A robot's battery stands in a pocket and is lifted out through a window in the deck above. Something must keep it down when the robot hits a door sill, and come off quickly for a battery change.

- Datum: the deck's top face, on the battery's centre.
- The battery's top lies 7 mm below the datum.
- A foam pad, 140 × 20 mm and 10 mm thick when free, goes between the two.
- Two lugs of the deck, 28 mm wide, reach into the window. Each has an M5 thread, 115 mm left or right of centre.
- Upward load through the pad: 60 N in all.
- A lid closes the space 28 mm above the deck.
- One technician, one hex key.
- Needed: 2,000 a year.

A flat strip across the window does the whole job: two screws out and the battery is free. I cut it by laser from 3 mm DC01 and zinc plate it. There is nothing to bend, because the foam already bridges the 7 mm down to the battery.

The strip is 28 mm wide, like the lugs, and 248 mm long, so 9 mm of metal lies beyond each screw's centre. The pad is squeezed from 10 to 7 mm and takes up the battery's height tolerance.

With 60 N spread over the 140 mm pad, the 230 mm span sees 60/8 × (460 − 140) = 2,400 N mm. The section modulus is 28 × 3²/6 = 42 mm³, so the stress is 57 MPa, well within mild steel. At 2 mm thick it would be 129 MPa, close to DC01's lowest yield of 140. Holes of 5.5 mm let the screws find their threads.

The model, in build123d:

```python
"""Battery bar. Spans the deck's window and holds the battery down through a foam pad.

The deck's top face is at z = 0, and the battery's centre at x = 0, y = 12.
"""

from build123d import *

SIDES = (1, -1)  # right, left
CLEAR = {3: 3.4, 4: 4.5, 5: 5.5, 6: 6.6}  # ISO 273 clearance holes
BATTERY_Y = 12
BAR_W, BAR_T, BAR_SCREW_X = 28, 3, 115
BAR_SCREWS = [(s * BAR_SCREW_X, BATTERY_Y) for s in SIDES]

with BuildPart() as p:
    with BuildSketch(), Locations((0, BATTERY_Y)):
        RectangleRounded(2 * BAR_SCREW_X + 18, BAR_W, 5)
    extrude(amount=BAR_T)
    with Locations(BAR_SCREWS):
        Hole(CLEAR[5] / 2)

result = p.part
```
